An artificial thumb is swung sideways by hand and must stay in any of five positions, 20° apart. This piece holds it there and also carries the front end of its axle, an 8 mm nylon journal. Seen along that axle, with the origin on it, a sprung steel latch pin rides on the thumb at 11 mm radius and stops at 10°, 30°, 50°, 70° and 90°. At rest its 3.9 mm collar reaches 2 mm beyond the mounting face; pressed in, only its 2.4 mm neck crosses there. M2.5 threads wait at (8.7, -6) and (-14.5, -8). Moving links need 5.6 mm circles left free at (-8, -10.5), (12, -10.5) and (1, 17.8). A push of 20 N across the thumb's pad, together with the pull of the silicone glove over it, puts 1.6 N m on the latch. Sweat may reach it, and 150 are made a year.

At 11 mm radius, 1.6 N m becomes 145 N on the edge of one seat. Stainless steel 304 bears that easily and stands sweat. Everything the piece does lies in one plane, so it is laser-cut from sheet 2 mm thick, the length of the latch's collar.

Five seats of 4.1 mm take the 3.9 mm collar. A curved slot, 2.8 mm wide, joins them: the 2.4 mm neck passes along it while the latch is pressed, but the collar can't. The band round the seats is 8.7 mm wide, which leaves at least 2 mm of steel outside each seat.

The journal turns in an 8.3 mm hole within a ring 15 mm across. Two arms, 6.2 mm wide, reach the threads, with 2.7 mm holes for the screws. Three round bites of 5.6 mm in the edge keep the links' paths free; the thinnest wall that they leave, beside a screw hole, is 1.4 mm.

CAD program (FreeCAD, mm):

```python
"""Swing quadrant."""

import math
import FreeCAD as App
import Part
from FreeCAD import Vector

SWING_RANGE = (-20, 60)
SWING_STEP = 20
JOURNAL_D = 8
SWING_PLAY = 0.3
QUADRANT_THICK = 2
QUADRANT_SCREWS = [(8.7, -6), (-14.5, -8)]
LATCH_R = 11
LATCH_ANGLE = 30
QUADRANT_RELIEF_D, QUADRANT_RELIEFS = 5.6, [(-8, -10.5), (12, -10.5), (1, 17.8)]  # where the links of index, middle finger and thumb pass it
LATCH_COLLAR = 3.9
LATCH_NECK = (2.4, 3)


def polar(radius, angle):
    return Vector(radius * math.cos(math.radians(angle)), radius * math.sin(math.radians(angle)), 0)


def plate(edges):
    return Part.Face(Part.Wire(edges)).extrude(Vector(0, 0, QUADRANT_THICK))


def disc(radius, x=0, y=0):
    return Part.makeCylinder(radius, QUADRANT_THICK, Vector(x, y, 0))


def arc_slot(first, last, width):
    """Slot with round ends along the latch's track."""
    r = width / 2
    outer, inner = LATCH_R + r, LATCH_R - r
    middle = (first + last) / 2
    return plate([
        Part.Arc(polar(outer, first), polar(outer, middle), polar(outer, last)).toShape(),
        Part.Arc(polar(outer, last), polar(LATCH_R, last) + polar(r, last + 90), polar(inner, last)).toShape(),
        Part.Arc(polar(inner, last), polar(inner, middle), polar(inner, first)).toShape(),
        Part.Arc(polar(inner, first), polar(LATCH_R, first) + polar(r, first - 90), polar(outer, first)).toShape(),
    ])


def screw_arm(x, y, width):
    """Arm from the hub's centre to a round end about the screw."""
    r = width / 2
    screw = Vector(x, y, 0)
    angle = math.degrees(math.atan2(y, x))
    side = polar(r, angle + 90)
    return plate([
        Part.LineSegment(side, side * -1).toShape(),
        Part.LineSegment(side * -1, screw - side).toShape(),
        Part.Arc(screw - side, screw + polar(r, angle), screw + side).toShape(),
        Part.LineSegment(screw + side, side).toShape(),
    ])


def make_quadrant():
    first, last = (LATCH_ANGLE + end for end in SWING_RANGE)
    body = disc(JOURNAL_D / 2 + 3.5)
    arms = [screw_arm(x, y, 6.2) for x, y in QUADRANT_SCREWS]
    body = body.multiFuse([arc_slot(first, last, LATCH_COLLAR + 4.8)] + arms).removeSplitter()

    cuts = [arc_slot(first, last, LATCH_NECK[0] + 0.4)]
    for angle in range(first, last + 1, SWING_STEP):
        centre = polar(LATCH_R, angle)
        cuts.append(disc(LATCH_COLLAR / 2 + 0.1, centre.x, centre.y))
    cuts.append(disc((JOURNAL_D + SWING_PLAY) / 2))
    cuts += [disc(1.35, x, y) for x, y in QUADRANT_SCREWS]
    cuts += [disc(QUADRANT_RELIEF_D / 2, x, y) for x, y in QUADRANT_RELIEFS]
    for tool in cuts:
        body = body.cut(tool)
    return body.removeSplitter()


result = make_quadrant()
Part.show(result)
```
